This is the lower of two plates that form a heavy quadcopter's body; 200 a year. Datum: its centre, X along the skids.

- Arm blocks, 60 mm wide, lie on the diagonals and end at radius 227. Each has M3 pairs 53 apart at radii 190.5, 206.5 and 222.5.
- Tube clamps at radii 150 and 178: M4, 54 apart.
- Leg sockets, M3: (±37, ±109), (±71, ±109), (±35, ±143), (±73, ±143).
- Cover standoffs, M3: 104 × 176.
- Body side panels, 1.5 thick, centred 156.25 out on all four sides; tabs at 0 and ±65.
- Battery box walls, 1.5 thick: two at Y ±103.25, tabs at 0 and ±90; one at X 116.25, tabs at 0 and ±60. Hanger screws, M3: (89, 97.7), (-75, 97.7) and their opposites through the centre.
- Circuit boards: M3 on 30.5 and 45 squares.

Battery leads come up from below. An arm can load the plate in its plane with 5.6 kN.

Everything meets this plate flat, so it is one sheet with holes: carbon-epoxy, 2.5 mm, routed in one setting without a mould.

The outline is a 318 mm square, which takes in the side panels, with a 60 mm ear on each diagonal to back the arm block over its full width. If one block's six screws carry the 5.6 kN alone, each presses its hole with 5600 / 6 / (3 × 2.5) = 124 MPa. That is acceptable in this laminate.

Screw holes are 3.2 mm for M3 and 4.2 mm for M4. The panel and wall slots are 13.2 × 1.7 mm: 0.2 wider than the sheet, and long enough for tabs whose roots are rounded by the cutter.

Two 18 mm holes at X ±62 take grommets, so that the battery leads don't rub on a cut carbon edge. They lie inside the box's walls.

The part in FreeCAD (millimetres):

```python
"""Lower plate."""

import math
import FreeCAD as App
import Part
from FreeCAD import Vector

M3_CLEAR = 3.2
M4_CLEAR = 4.2
LEG_X, LEG_Y, LEG_BOLTS = 54, 126, 34  # a socket's centre, and the pitch of its screws
LEG_OUTER_BOLTS = 38  # the outer two stand wider, so that a straight driver passes the sleeve
BODY_W = 318
EAR_R = 227
EAR_W = 60
PLATE_T = 2.5
PLATE_CORNER = 2
PANEL_T = 1.5
PANEL_INSET = 2
TAB_SLOT = (13.2, 1.7)
PANEL_TABS = (-65, 0, 65)
COVER_SCREWS = (104, 176)
SPARE_HOLES = ((0, 132), (76, 95), (-76, 95))
BOARD_PATTERNS = (30.5, 45)  # flight controller and power board
GROMMET_X = 62
GROMMET_HOLE = 18
ROOT_SCREWS_Y = 53
ROOT_SCREWS = (-4.5, -20.5, -36.5)
CLAMPS_R = (150, 178)
CLAMP_SCREWS = 54
BOX_L = 234
BOX_W = 208
SIDE_TABS, BACK_TABS = (-90, 0, 90), (-60, 0, 60)
HANGER_SCREWS = (-82, 82)  # the side walls hang from the lower plate
BLOCK = 9.525
BLOCK_STAGGER = 7
PANEL_Y = BODY_W / 2 - PANEL_INSET - PANEL_T / 2
SIDES = (-1, 1)


def turned(x, y, angle):
    a = math.radians(angle)
    return x * math.cos(a) - y * math.sin(a), x * math.sin(a) + y * math.cos(a)


def at_corners(points):
    """Points given along an arm, at all four corners of a plate."""
    return [turned(x, y, 45 + 90 * k) for k in range(4) for x, y in points]


def both_ends(points):
    return [(s * x, s * y) for s in SIDES for x, y in points]


def square(w, h):
    return [(a * w / 2, b * h / 2) for a in SIDES for b in SIDES]


ROOT_HOLES = at_corners([(EAR_R + x, s * ROOT_SCREWS_Y / 2) for x in ROOT_SCREWS for s in SIDES])
CLAMP_HOLES = at_corners([(r, s * CLAMP_SCREWS / 2) for r in CLAMPS_R for s in SIDES])
CLAMP_CENTRES = at_corners([(r, 0) for r in CLAMPS_R])
DECK_HOLES = square(2 * LEG_X + LEG_BOLTS, 2 * LEG_Y - LEG_BOLTS)
POST_HOLES = DECK_HOLES + square(2 * LEG_X - LEG_BOLTS, 2 * LEG_Y - LEG_BOLTS)
TIE_HOLES = [p for s in SIDES for p in square(2 * LEG_X + s * LEG_OUTER_BOLTS, 2 * LEG_Y + LEG_BOLTS)]
COVER_HOLES = square(*COVER_SCREWS)
PANEL_SLOTS = [(*turned(x, PANEL_Y, 90 * k), 90 * k) for k in range(4) for x in PANEL_TABS]
WALL_SLOTS = [(x, s * (BOX_W - PANEL_T) / 2, 0) for s in SIDES for x in SIDE_TABS] + [((BOX_L - PANEL_T) / 2, y, 90) for y in BACK_TABS]
WALL_HEADS = [(x, BOX_W / 2, angle) for angle in (0, 180) for x in HANGER_SCREWS]
HANGER_HOLES = [turned(x + BLOCK_STAGGER, y - PANEL_T - BLOCK / 2, angle) for x, y, angle in WALL_HEADS]


def holes(points, d):
    return [Part.makeCylinder(d / 2, PLATE_T, Vector(x, y, 0)) for x, y in points]


def slots(places, size):
    r = size[1] / 2
    a = size[0] / 2 - r
    outline = Part.Wire([
        Part.LineSegment(Vector(-a, -r, 0), Vector(a, -r, 0)).toShape(),
        Part.Arc(Vector(a, -r, 0), Vector(a + r, 0, 0), Vector(a, r, 0)).toShape(),
        Part.LineSegment(Vector(a, r, 0), Vector(-a, r, 0)).toShape(),
        Part.Arc(Vector(-a, r, 0), Vector(-a - r, 0, 0), Vector(-a, -r, 0)).toShape(),
    ])
    slot = Part.Face(outline).extrude(Vector(0, 0, PLATE_T))
    return [slot.rotated(Vector(0, 0, 0), Vector(0, 0, 1), angle).translated(Vector(x, y, 0)) for x, y, angle in places]


def main_plate():
    plate = Part.makeBox(BODY_W, BODY_W, PLATE_T, Vector(-BODY_W / 2, -BODY_W / 2, 0))
    ear = Part.makeBox(2 * EAR_R, EAR_W, PLATE_T, Vector(-EAR_R, -EAR_W / 2, 0))
    ears = [ear.rotated(Vector(0, 0, 0), Vector(0, 0, 1), angle) for angle in (45, -45)]
    plate = plate.multiFuse(ears).removeSplitter()
    plate = plate.makeFillet(PLATE_CORNER, [e for e in plate.Edges if e.BoundBox.ZLength > PLATE_T / 2])
    return plate.cut(
        holes(ROOT_HOLES + CLAMP_CENTRES + POST_HOLES + TIE_HOLES + COVER_HOLES + both_ends(SPARE_HOLES[:1]), M3_CLEAR)
        + holes(CLAMP_HOLES, M4_CLEAR)
        + slots(PANEL_SLOTS, TAB_SLOT)
    )


result = main_plate().cut(
    slots(WALL_SLOTS, TAB_SLOT)
    + holes(HANGER_HOLES + [p for w in BOARD_PATTERNS for p in square(w, w)], M3_CLEAR)
    + holes(both_ends([(GROMMET_X, 0)]), GROMMET_HOLE)
)
Part.show(result)
```
